- Fills the 15 mm between a machine base's side plate and the foot of a bridge upright, so that the bridge stands square.
- Datum: the joint's mid-height, and a line 73 mm ahead of the upright's rear face.
- The upright is 120 mm deep. The side plate reaches at least 55 mm above and below mid-height.
- Four M8 bolts pass through, 36 mm above and below, 58 mm behind the line and 28 mm ahead of it.
- Two 5 mm dowels stand in the side plate, 36 mm above and below, 10 mm behind the line. Their distance scatters slightly.
- Motor cables cross at mid-height, 46 mm behind the line, in a bush for a 22 mm hole.
- The bridge's beam lies 375 mm higher; braking brings about 7 N m to each joint.
- One piece for both sides, 400 a year.

What matters here is parallel faces. A taper of 0.1 mm over the pad's height would lean the beam, 375 mm up, by almost 0.4 mm. So I mill the pad from 6061 plate instead of cutting it from sheet and trusting the stock.

It is as deep as the upright, 120 mm, and 102 mm high, which leaves 15 mm of metal beyond the bolt centres. The 7 N m put only about 100 N on each pair of bolts, 72 mm apart, so the faces stay shut.

The upper dowel has a round 5.03 mm hole and sets the height. The lower one has an upright slot, 5.03 mm wide and 7 mm long. It takes up the scatter in the dowels' distance and still fixes the lean; two round holes could jam.

All holes go right through, so the same pad serves left and right. Bolt holes are 9 mm, the cable hole 22 mm.

CAD program (FreeCAD, mm):

```python
"""Upright pad. +Y is up from the joint's mid-height, +Z is ahead of the datum line, and X runs through the thickness from its middle."""

import FreeCAD as App
import Part
from FreeCAD import Vector


def grid(first, second):
    return [(a, b) for a in first for b in second]


def pair(half):
    return (-half, half)


CLEAR = {3: 3.4, 4: 4.5, 5: 5.5, 6: 6.6, 8: 9}
DOWEL_SLIP = 5.03
DOWEL_SLOT = 7  # takes up the scatter in the distance of two dowels
CABLE_HOLE = 22
BASE_W = 560
COVER_W = 47
X_HALF = 295
UPRIGHT_BACK = -73
CABLE_W = -46
PAD_T = X_HALF - BASE_W / 2
PAD_H = 102
PAD_BOLTS, PAD_DOWELS = grid(pair(36), (-58, 28)), grid(pair(36), [-10])


def holes(spots, d, start, end):
    return [Part.makeCylinder(d / 2, end - start, Vector(start, y, z), Vector(1, 0, 0)) for y, z in spots]


def oblong(first, second, radius, start, end):
    block = Part.makeBox(end - start, first[1] - first[0], second[1] - second[0], Vector(start, first[0], second[0]))
    corners = [e for e in block.Edges if e.BoundBox.XLength > (end - start) / 2]
    return block.makeFillet(radius, corners)


def dowel_slot(at, start, end):
    y, z = at
    r = DOWEL_SLIP / 2
    half = DOWEL_SLOT / 2
    straight = half - r
    a = Vector(start, y - straight, z - r)
    b = Vector(start, y + straight, z - r)
    c = Vector(start, y + straight, z + r)
    d = Vector(start, y - straight, z + r)
    wire = Part.Wire([
        Part.LineSegment(a, b).toShape(),
        Part.Arc(b, Vector(start, y + half, z), c).toShape(),
        Part.LineSegment(c, d).toShape(),
        Part.Arc(d, Vector(start, y - half, z), a).toShape(),
    ])
    return Part.Face(wire).extrude(Vector(end - start, 0, 0))


def dowel_seats(spots, start, end):
    """The upper dowel's round hole sets the height; the lower one's slot points at it and sets only the lean."""
    lower, upper = spots
    return holes([upper], DOWEL_SLIP, start, end) + [dowel_slot(lower, start, end)]


p = oblong(pair(PAD_H / 2), (UPRIGHT_BACK, COVER_W), 2, *pair(PAD_T / 2))
cuts = []
for spots, d in ((PAD_BOLTS, CLEAR[8]), ([(0, CABLE_W)], CABLE_HOLE)):
    cuts += holes(spots, d, -PAD_T, PAD_T)
cuts += dowel_seats(PAD_DOWELS, -PAD_T, PAD_T)

result = p.cut(cuts)
Part.show(result)
```
